The moving lever of a DC contactor closes a magnet and carries the moving contact. Datum: the pivot axis at mid-width, magnet closed; a runs toward the contacts, h away from the panel.

- Pivot: 12 mm pin in a fork 55 mm wide, with two bushes 16 mm outside and 20 mm long.
- Magnet pole: 68 mm in diameter at a 69, covered by a 0.5 mm phosphor bronze spacer with its face at h −8; pull up to 1,000 N, cold at full voltage.
- Return spring, 23 mm outside, stands on the pole and needs 23 mm of length when closed.
- Contact carrier, 32 mm wide over its bushes, on a 10 mm pin at a 100, h 33; it pulls outward with 300 N.
- Contact spring, 20 mm outside, seats at a 69, h 19, and pushes inward with 184 N.
- A spring retainer is fixed by M6 screws at a 69, 42 mm either side, on a seat at h 7.
- Open stop: 8 degrees back, on a screw at a −27, h −9.
- Optional switches are worked 60 to 72 mm either side, at a 69.
- 2,000 a year.

The lever is part of the magnetic circuit and takes a blow at each closing, so it is forged mild steel, milled where it works.

Flux sets the section, not strength. At a 69, the pin's 300 N acts 31 mm further out: 9.3 N m. Leaving out the spring pocket and the ears, 43 mm of width by 15 mm of depth carries it at about 6 MPa. A spine, 34 mm wide at its root and standing 12 mm above the 14 mm plate, leads the flux through the narrow neck to the hub.

The hub is faced to 54 mm, so only 0.5 mm of air each side parts it from the fork. The bushes stand 0.2 mm proud and take the rubbing.

A 25 mm pocket holds the return spring, its floor at h 15; 4 mm of steel remains under the contact spring. Two cheeks, 32.6 mm apart, hold the carrier pin by a press fit. The tail's underside is angled to lie flat on the stop at 8 degrees. Ears reach 74 mm out for the switches.

The part in CadQuery (millimetres):

```python
"""Armature; origin on the pivot axis at mid-width, magnet closed. The brief's a is -y here, its h is z."""

import cadquery as cq

FORGE_DRAFT = 5
STOCK = 2.5  # on forged and cast faces that are machined
PIN_PRESS = 0.03
LEAD_IN = 0.5
CORE_L = 70.5
FRAME_T = 16
PIVOT_Y = 69
PIVOT_Z = 101
PIVOT_BUSH = 16
CAP_D, CAP_T, SPACER_T = 68, 6, 0.5
POLE_Z = FRAME_T + CORE_L + CAP_T + SPACER_T
STROKE = 8  # degrees
ARM_W, ARM_T, ARM_FRONT, ARM_TAIL, HUB_W, HUB_R = 76, 14, -116, 36, 54, 18
SPINE_END = -20
EAR_X, EAR_W = 74, 20  # ears for auxiliary switches and an interlock, which are extras
ARM_FACE, STOP_DROP = POLE_Z - PIVOT_Z, 9
SEAT_D, SEAT_Z, POCKET_D, POCKET_Z = 36, 19, 25, 15  # spring seats
PIN_Y = -100
PIN_Z = 33
PIN_D = 10
CHEEK_GAP = 32.6
BRIDGE_BOLT = 42


def bush_bore(d, length):
    """Along x, chamfered at both mouths."""
    return (
        cq.Workplane("XY")
        .polyline([
            (-length / 2, 0),
            (length / 2, 0),
            (length / 2, d / 2 + LEAD_IN),
            (length / 2 - LEAD_IN, d / 2),
            (LEAD_IN - length / 2, d / 2),
            (-length / 2, d / 2 + LEAD_IN),
        ])
        .close()
        .revolve(360, (0, 0, 0), (1, 0, 0))
    )


def armature_forging():
    core, side, neck = -PIVOT_Y, ARM_W / 2, HUB_W / 2 - 3
    half = [
        (side - 6, ARM_FRONT),
        (side, core - EAR_W / 2),
        (EAR_X, core - EAR_W / 2),
        (EAR_X, core + EAR_W / 2),
        (side, core + EAR_W / 2),
        (side, -24),
        (neck, -24),
        (neck, HUB_R + 2),
        (14, ARM_TAIL),
    ]
    corners = half + [(-x, y) for x, y in reversed(half)]
    neck_roots = cq.selectors.BoxSelector((-neck - 1, -25, -1), (neck + 1, -23, 1))
    outline = (
        cq.Sketch()
        .polygon(corners + corners[:1])
        .vertices(-neck_roots)
        .fillet(6)
        .reset()
        .vertices(neck_roots)
        .fillet(5)
        .reset()
    )
    arm = cq.Workplane("XY").placeSketch(outline).extrude(ARM_T / 2, both=True, taper=FORGE_DRAFT + 2)

    # the tail lies flat on its stop
    stop = (
        cq.Workplane("XY")
        .box(ARM_W, 2 * (ARM_TAIL - HUB_R) + 4, 10, centered=(True, True, False))
        .translate((0, ARM_TAIL, -STOP_DROP - 10))
        .rotate((0, 0, 0), (1, 0, 0), STROKE)
    )
    arm = arm.cut(stop)

    pad = (
        cq.Workplane("XY")
        .center(0, core)
        .circle(CAP_D / 2 + 1)
        .extrude(ARM_FACE - STOCK, taper=FORGE_DRAFT + 2)
    )
    spine = (
        cq.Workplane("XY")
        .moveTo(-SEAT_D / 2, PIN_Y)
        .lineTo(SEAT_D / 2, PIN_Y)
        .lineTo(SEAT_D / 2, SPINE_END)
        .threePointArc((0, SPINE_END + SEAT_D / 2), (-SEAT_D / 2, SPINE_END))
        .close()
        .extrude(SEAT_Z + STOCK, taper=FORGE_DRAFT + 2)
    )
    cheeks = (
        cq.Workplane("XY")
        .center(0, PIN_Y)
        .rect(57, 27)
        .extrude(PIN_Z + 10, taper=FORGE_DRAFT)
        .faces(">Z")
        .edges("|X")
        .fillet(9)
    )
    arm = arm.union(pad).union(spine).union(cheeks)

    arm = arm.edges(cq.selectors.NearestToPointSelector((0, PIN_Y + 12, SEAT_Z + STOCK))).fillet(3)
    roots = [
        edge
        for face in arm.faces("|Z").vals()
        for root in face.innerWires()
        for edge in root.Edges()
    ]
    arm = arm.newObject(roots).fillet(2)

    hub = cq.Workplane("YZ").circle(HUB_R).extrude(HUB_W / 2 + STOCK, both=True)
    return arm.union(hub)


arm = (
    armature_forging()
    .cut(
        cq.Workplane("XY", origin=(0, -PIVOT_Y, ARM_FACE - 5))
        .box(ARM_W, ARM_W, 5, centered=(True, True, False))
    )
    .cut(
        cq.Workplane("XY", origin=(0, -PIVOT_Y, ARM_FACE))
        .circle(POCKET_D / 2)
        .extrude(POCKET_Z - ARM_FACE)
    )
    .cut(
        cq.Workplane("XY", origin=(0, 0, SEAT_Z))
        .box(CHEEK_GAP, 300, 40, centered=(True, True, False))
    )
    # the hub is faced to run close in the fork, where the flux crosses
    .cut(
        cq.Workplane("XY")
        .rarray(HUB_W + 10, 1, 2, 1)
        .box(10, 2 * HUB_R + 2, 2 * HUB_R + 2)
    )
    .cut(bush_bore(PIVOT_BUSH, HUB_W))
    .cut(
        cq.Workplane("YZ", origin=(0, PIN_Y, PIN_Z))
        .circle((PIN_D - PIN_PRESS) / 2)
        .extrude(ARM_W / 2, both=True)
    )
    .cut(
        cq.Workplane("XY")
        .pushPoints([(-BRIDGE_BOLT, -PIVOT_Y), (BRIDGE_BOLT, -PIVOT_Y)])
        .circle(3)  # M6
        .extrude(ARM_T, both=True)
    )
)

result = arm
```
